Needed: 3,000 a year of the part that holds the pivot of a pump lever on the outside of a stainless can. The lever must lift out by hand for washing, without loose pieces.

Take the pivot's axis as the datum, with x toward the can.
- The pivot is a 3 mm pin, 21 mm long, welded under a lever heel 15 mm wide. The heel reaches 3.5 mm behind the pin.
- The lever swings from 11.3° above level to 0.8° below.
- A spring and the pump push the pin upward at all times, with up to 60 N. By hand it can be pushed down 4.3 mm and then moved toward the can.
- The can's axis is at x = 84 mm and its outside radius is 57.5 mm. A rolled rim, 63.5 mm in radius, hangs down to 6.5 mm below the pivot.

Since the load is always upward, the pin can lie in open hooks, and the load itself keeps it there. I laser cut the bracket from 2 mm 304 sheet and form it over a mandrel into a U, 16 mm wide inside for the 15 mm heel.

Each cheek has a slot 3.5 mm wide, closed above and open below. Under the hook a 4.5 mm gap lets the pin out toward the can once it is pushed down. The metal over the pin is 3.5 mm high, ample for 30 N a side.

The arms start 7 mm below the pivot, so they pass 0.5 mm under the rim. They deepen to 12 mm at the can, where the bending is greatest. Their ends turn outward by 78° into short tabs that lie tangent to the wall, for TIG welding. Bends are 2 mm inside, one thickness. Tumbling takes off the cut edges.

The part in FreeCAD (millimetres):

```python
"""Pivot bracket."""

import FreeCAD as App
import Part
from FreeCAD import Vector
from math import cos, radians, sin

CAN_D = 115
CAN_R = CAN_D / 2
BRACKET_T, BRACKET_BEND = 2, 2
PIVOT_X = -84
BRACKET_W, BRACKET_BACK, BRACKET_TOP, BACK_FOOT = 20, -8, 5, -10
HOOK_SLOT, HOOK_END, HOOK_FOOT = 3.5, 5, -2.5
ARM_TOP, ARM_HEEL, ARM_FOOT, ARM_END = -7, -14, -19, 23
TAB_ANGLE, TAB_END = 12, 1.5  # tabs with one thickness of flat beyond the bend
PIN_D = 3


def bracket_corners(inset):
    """One face of the bracket's sheet in plan: a U whose tabs lie tangent to the can."""
    y, a, r = BRACKET_W / 2 - inset, radians(TAB_ANGLE), CAN_R + BRACKET_T - inset
    tab_y = r * sin(a) + TAB_END * cos(a)
    side = [(BRACKET_BACK + inset, y), *((-PIVOT_X - (r - v * sin(a)) / cos(a), v) for v in (y, tab_y))]
    return [(u, -v) for u, v in side[::-1]] + side


def bends(shape, back_y, tab_y):
    """The upright edges at y = +-back_y on the back and +-tab_y at the tabs."""
    uprights = [e for e in shape.Edges if abs(e.CenterOfMass.z) < 0.01]
    return [e for e in uprights
            if abs(abs(e.CenterOfMass.y) - (back_y if e.CenterOfMass.x < 0 else tab_y)) < 0.01]


def bracket_side(back, tab):
    """Cheek with its hook and arm, from x = back to x = tab, across the bracket's width."""
    slot, heel = HOOK_SLOT / 2, BRACKET_BACK + BRACKET_T + BRACKET_BEND
    slot_z = PIN_D / 2 - slot
    reach = BRACKET_W + 1

    arm = [(slot, slot_z), (slot, HOOK_FOOT), (HOOK_END, HOOK_FOOT), (HOOK_END, BRACKET_TOP),
           (back, BRACKET_TOP), (back, BACK_FOOT), (heel, BACK_FOOT), (heel + 1.5, ARM_HEEL), (ARM_END, ARM_FOOT),
           (tab, ARM_FOOT), (tab, ARM_TOP), (-slot, ARM_TOP), (-slot, slot_z)]
    outline = Part.makePolygon([Vector(x, -reach, z) for x, z in arm])
    slot_end = Part.Arc(Vector(-slot, -reach, slot_z), Vector(0, -reach, slot_z + slot),
                        Vector(slot, -reach, slot_z)).toShape()
    cheek = Part.Face(Part.Wire(outline.Edges + [slot_end])).extrude(Vector(0, 2 * reach, 0))

    # edges along y have their middle at y = 0
    edges = [e for e in cheek.Edges if abs(e.CenterOfMass.y) < 0.01
             and heel + 1 < e.CenterOfMass.x < ARM_END - 1 and e.CenterOfMass.z < HOOK_FOOT - 1]
    cheek = cheek.makeFillet(1.5, edges)
    edges = [e for e in cheek.Edges if abs(e.CenterOfMass.y) < 0.01
             and 0.1 < e.CenterOfMass.x < HOOK_END + 0.1 and abs(e.CenterOfMass.z) > 1]
    return cheek.makeFillet(1, edges)


side = bracket_side(BRACKET_BACK - 1, ARM_END + 10)
outer_y, inner_y = BRACKET_W / 2, BRACKET_W / 2 - BRACKET_T

height = -ARM_FOOT + 1
corners = bracket_corners(0) + bracket_corners(BRACKET_T)[::-1]
plan = Part.makePolygon([Vector(x, y, -height) for x, y in corners + corners[:1]])
bracket = Part.Face(plan).extrude(Vector(0, 0, 2 * height))
bracket = bracket.makeFillet(BRACKET_BEND, bends(bracket, inner_y, outer_y))
bracket = bracket.makeFillet(BRACKET_BEND + BRACKET_T, bends(bracket, outer_y, inner_y))
bracket = bracket.common(side).removeSplitter()

result = bracket
Part.show(result)
```
